The inner wing spar of an unmanned aircraft is too weak in bending between the joiner that plugs into its inboard end and the next spar that plugs into its outboard end. It needs reinforcing on its top and bottom flanges.

- The spar is a 7075-T6 box, 34.9 mm wide, 73.0 mm deep, 1.4 mm wall, swept 15.5°. Its strength is 570 MPa.
- Datum: the aircraft's centreline, y outboard. The joiner ends at y = 340; the next spar starts at y = 980.
- Bending at 3.8 g: 2.7 kN·m at y = 340, about 2.0 at y = 980. Factor 1.5.
- A vertical M6 bolt crosses the spar at y = 290.
- Ribs slide over the spar afterwards, so nothing may stand out at the sides.
- Both wings, top and bottom: 48 a year.

With the factor, the bare spar sees 4.05 kN·m / 5,650 mm³ = 717 MPa, so it breaks. A strip on each flange adds metal where it works hardest. I choose 1.52 mm of 7075-T6, as wide as the spar, so ribs still slide over. The pair raises the section to 9,300 mm³ and lowers the stress to 436 MPa.

Each strip runs from y = 178 to 1,046, well past both weak points, so that glue can feed the load in. At the outboard end the strip carries about 17 kN over 68 x 34.9 mm, or 7 MPa on average, which suits toughened epoxy. Rivets would put holes in the flanges.

The strip is laser-cut along the grain, with its ends in the line of flight. Turned over, one shape serves both wings. The single 6.6 mm hole clears the bolt, and a pin through it locates the strip while the glue cures.

The part in build123d (millimetres):

```python
"""Spar cap."""

import math
from functools import cache
from build123d import *

CLEAR = {3: 3.4, 4: 4.5, 5: 5.5, 6: 6.6, 8: 9}  # clearance holes by thread
SWEEP = 15.5
RAKE, SWEEP_COS = math.tan(math.radians(SWEEP)), math.cos(math.radians(SWEEP))
JOINT_Y = 1300
SEAM = 0.5
ROOT_SPAR = (34.925, 73.025, 1.4, 135, JOINT_Y - SEAM)
SPAR_CAP = (1.52, 178, 1046)  # doubles each of its flanges, from the joiner to past the start of the next spar: gauge, from y, to y
SPAR_BOLT_YS = (290, 1215)


@cache
def make_spar_cap():
    """Here y runs along the swept spar, from the strip's inboard end at the aircraft's y = 178. Both ends are cut to the line of flight. It is bonded over its whole face with toughened epoxy."""
    (gauge, start, end), half = SPAR_CAP, ROOT_SPAR[0] / 2
    length = (end - start) / SWEEP_COS
    with BuildPart() as part:
        with BuildSketch():
            Polygon((-half, -RAKE * half), (half, RAKE * half), (half, length + RAKE * half), (-half, length - RAKE * half), align=None)
            with Locations((0, (SPAR_BOLT_YS[0] - start) / SWEEP_COS)):
                Circle(CLEAR[6] / 2, mode=Mode.SUBTRACT)
        extrude(amount=gauge / 2, both=True)
    return part.part


result = make_spar_cap()
```
